- Closes and streamlines the wiring chamber behind a thruster's motor. The chamber is flooded and must fill and drain freely.
- Datum: the chamber's rim face, z outward.
- Rim: 28.9 mm across. Inside it a spigot, 26.5 mm across, stands 1.4 mm high, with two opposite gaps 8.8 mm wide.
- A hollow post on the axis reaches z 8.5. Four ribs on it stand in two opposite pairs, each centred on a gap's direction, with 45° between the ribs of a pair. They measure 9.65 mm across at z 1.5 and taper by 0.6° a side toward the tip.
- Up to 20 mm of length is free.
- Comes off for every rinse with nothing but a screwdriver, and must stay on in a 4 m/s flow.
- Sea water, 300 m; 4,000 a year.

Frequent removal and a low price speak for a push fit without screws. A tube inside the cap, 9.55 mm in bore with the post's own taper, slides over the ribs with 0.1 mm of interference on the diameter. If the tube took all of that, it would stretch by 0.1 / 9.55, about 1 %, which is much for PC under lasting load; in fact tube and post spring oval, at a lower strain. I expect about 25 N of grip, to be tested.

The cap is a 13 mm high rounded nose, moulded in a two-plate tool that parts at the rim. Four ribs tie the tube to the shell. Two lugs, 8.6 mm wide, drop into the spigot's gaps and set the angle.

Through each lug run two notches, 2.2 mm wide. They let water in and out of the chamber, and a screwdriver lifts the cap by them.

CAD program (CadQuery, mm):

```python
"""Nose cap."""

import math
import cadquery as cq

DRAFT, FIT_DRAFT = math.tan(math.radians(1)), math.tan(math.radians(0.6))
CUP_R = 15
CUP_REAR_R = 14.45
CAP_OUTSIDE = [(CUP_REAR_R, 0), (13.6, 5.8), (7, 13), (0, 13)]
CAP_INSIDE = [(12.3, 1.5), (10.6, 6.3), (5.6, 11.3), (0, 11.3)]
CAP_LIP_R, CAP_LIP_LEAN, CAP_STEP = 13.35, 0.2, 1.5
CAP_TUBE_D, CAP_TUBE_BORE, CAP_RIB = 11.7, 9.55, 1.1
CAP_LUG_WIDTH, CAP_NOTCH_D, CAP_NOTCH_PITCH = 8.6, 2.2, 4.1
BREAK = 0.3  # lead-in chamfers


def turned(*points):
    """A solid of revolution about Z through (radius, z) corners."""
    return cq.Workplane("XZ").polyline(points).close().revolve(360, (0, 0), (0, 1))


def make_nose_cap():
    bore_r, top = CAP_TUBE_BORE / 2, CAP_INSIDE[-1][1] + 1
    room = (
        cq.Workplane("XZ")
        .bezier(CAP_INSIDE)
        .lineTo(0, 0)
        .lineTo(CAP_LIP_R, 0)
        .lineTo(CAP_LIP_R - CAP_LIP_LEAN, CAP_STEP)
        .close()
        .revolve(360, (0, 0), (0, 1))
    )
    room = room.cut(
        turned(
            (bore_r + BREAK, CAP_STEP),
            (CAP_TUBE_D / 2, CAP_STEP),
            (CAP_TUBE_D / 2 + top * DRAFT, top),
            (bore_r - (top - CAP_STEP) * FIT_DRAFT, top),
            (bore_r - BREAK * FIT_DRAFT, CAP_STEP + BREAK),
        )
    )

    edge, root = CAP_RIB / 2, CAP_RIB / 2 + (top - CAP_STEP) * FIT_DRAFT
    rib = (
        cq.Workplane("YZ")
        .workplane(offset=bore_r + 0.5)
        .polyline([(-edge, CAP_STEP), (edge, CAP_STEP), (root, top), (-root, top)])
        .close()
        .extrude(CAP_LIP_R - bore_r - 1)
    )
    for angle in (0, 90, 180, 270):
        room = room.cut(rib.rotate((0, 0, 0), (0, 0, 1), angle))

    # two lugs clock the cap on the mount
    lugs = (
        cq.Workplane("XY")
        .rect(2 * CUP_R, CAP_LUG_WIDTH)
        .extrude(CAP_STEP)
        .cut(cq.Workplane("XY").circle(CAP_INSIDE[0][0] + 0.1).extrude(CAP_STEP))
    )
    room = room.cut(lugs)

    # the wiring chamber floods and drains through these notches, and a screwdriver lifts the cap by them
    notches = (
        cq.Workplane("YZ")
        .rarray(CAP_NOTCH_PITCH, 1, 2, 1)
        .slot2D(0.5 + CAP_NOTCH_D, CAP_NOTCH_D, 90)
        .extrude(CUP_R, both=True)
    )
    return (
        cq.Workplane("XZ")
        .bezier(CAP_OUTSIDE)
        .lineTo(0, 0)
        .close()
        .revolve(360, (0, 0), (0, 1))
        .cut(room)
        .cut(notches)
    )


result = make_nose_cap()
```
